- Keeps the two decks of a small drone 25 mm apart at a corner and ties them together.
- Decks: 2.5 mm laminate, with a 3.2 mm hole on the post's axis in each.
- Screws: M3 from both sides, reaching 6 mm into the post from below and 5.5 mm from above.
- At the tail, a soft mount with 5.7 mm bores is pushed over two of these posts. It covers them from 1.2 to 21.2 mm above the lower deck, and must grip near both ends.
- Load: the upper deck carries 60 N at full thrust. Assume that one post may take it all. Knocks in landings come on top.
- Every gram counts. Outdoors, dry.
- 12,000 a year.

A post that two screws clamp between decks needs square ends, an exact length and good threads. Turning from 6061-T6 bar gives all three, and suits 12,000 a year.

The ends are 6 mm in diameter, which gives the deck a bearing ring round the screw and stretches the soft mount's 5.7 mm bores by 0.3 mm. Each end is 5 mm long, so the mount grips the lower one over 3.8 mm and just reaches the upper one. Between them the post is waisted to 5 mm, which saves about 0.3 g.

A 2.5 mm bore runs right through, and M3 threads go 7.5 mm deep from both ends, so neither screw can bottom. The weakest section is where the waist overlaps the threads: 60 / (π/4 × (5² − 3²)) = 5 MPa. Both ends are alike, so the post can't be fitted upside down.

The part in OpenSCAD (millimetres):

```openscad
// Long post.

$fn = 96;

DECK_GAP = 25;
POST_D = 6;
POST_WAIST_D = 5;
POST_END = 5;
POST_TAPER = 0.8;
POST_THREAD = 7.5;
M3_CORE = 2.5;
LONG_POST = DECK_GAP;
EDGE = 0.3;

length = LONG_POST;

end = [
    [M3_CORE / 2, POST_THREAD],
    [1.5, POST_THREAD],
    [1.5, 0],
    [POST_D / 2 - EDGE, 0],
    [POST_D / 2, EDGE],
    [POST_D / 2, POST_END],
    [POST_WAIST_D / 2, POST_END + POST_TAPER]
];

// The half section (radius, z) of a post with two equal ends, revolved.
module column() {
    rotate_extrude()
        polygon(concat(
            end,
            [for (i = [len(end) - 1 : -1 : 0]) [end[i][0], length - end[i][1]]]
        ));
}

column();
```
